- Carries and turns one drive wheel of a 2 kg contest robot. Two are needed a year.
- Distances run outward from a datum at the inboard end. A beam's face lies at -0.1 mm, and the tyre's outer face at 88 mm.
- It runs in round 4.9 mm holes in two nylon beams, at 8 to 16 and 32 to 40 mm. A wider recess at each end of a hole leaves its middle 6 mm to bear.
- It drives through cross-shaped holes, 4.52 mm over the tips with slots 1.84 mm wide: gears centred at 4 and 28 mm, a bush from 40 to 48 mm, and the wheel hub from 60.2 to 75.8 mm. All are pushed on by hand.
- Wheel load: 6.5 N at 68 mm. Torque: up to 0.22 N m, from the gear at 4 mm to the hub.
- The wheel may sag by 0.5 mm at most. Indoors, greased, up to 80 rpm.

The wheel hangs 32 mm outside the middle of the outer beam, with the bearings only 24 mm apart, so stiffness decides the material. A cross that fills these holes has about 15 mm4. Sintered nylon at 1,700 MPa would sag by 5 mm; aluminium 6061 at 69,000 MPa sags by 0.12 mm, before the play in the holes is added. The bending stress is 6.5 x 32 x 2.3 / 15 = 32 MPa, which is low for this alloy.

I turn a bar to 4.6 mm, but to 4.75 mm from 32 to 40 mm, and mill a square notch out of each quarter, which leaves ribs 1.8 mm thick. The tips press into the cross holes by 0.08 mm, the flanks keep 0.04 mm of play and carry the torque, and the round holes leave 0.3 mm to run in at the inner beam and 0.15 mm at the outer. Hard anodising protects the ribs where they rub in the beams. These are finished sizes: a coat of 25 µm adds about 0.025 mm to each diameter and to the ribs' thickness, so I machine all three that much smaller. The axle is 79.6 mm long, so it passes right through the hub. A 0.4 mm chamfer at each end leads it into the gears.

The limit on sag sets the thicker part, which runs in the outer beam. At 4.6 mm throughout, the play would let the axle tilt until it bears at 9 and 39 mm, which moves the wheel by 0.15 + 0.3 x 29 / 30 = 0.44 mm; with the bending that is 0.56 mm, 0.06 mm too much. With 4.75 mm in the outer beam the wheel sags by 0.075 + 0.225 x 29 / 30 + 0.12 = 0.41 mm, which meets the limit. The gears go on from the inboard end, and the bush and hub from the other, so none has to pass the thick part.

The part in CadQuery (millimetres):

```python
"""Axle 10, up Z from the brief's datum; its inboard end lies at 0.2 mm."""

import cadquery as cq

PITCH = 8
PLAY = 0.2  # the axle stops this far short of its cells at each end
AXLE_D, AXLE_RIB, AXLE_LEAD = 4.6, 1.8, 0.4  # the diameter leaves 0.3 to run in the inner beam's 4.9 hole
JOURNAL_D, JOURNAL = 4.75, (32, 40)  # thicker in the outer beam, where play would let the wheel sag too far


def axle(cells, journal=None):
    """A cross axle up Z; a journal is a thicker part between two heights."""
    part = (
        cq.Workplane("XY", origin=(0, 0, PLAY))
        .circle(AXLE_D / 2)
        .extrude(cells * PITCH - 2 * PLAY)
        .faces("|Z")
        .edges()
        .chamfer(AXLE_LEAD)
    )
    if journal:
        part = part.union(
            cq.Workplane("XY", origin=(0, 0, journal[0]))
            .circle(JOURNAL_D / 2)
            .extrude(journal[1] - journal[0])
        )
    corners = (
        cq.Workplane("XY")
        .rarray(AXLE_RIB + AXLE_D, AXLE_RIB + AXLE_D, 2, 2)
        .rect(AXLE_D, AXLE_D)
        .extrude(cells * PITCH)
    )
    return part.cut(corners)


result = axle(10, journal=JOURNAL)
```
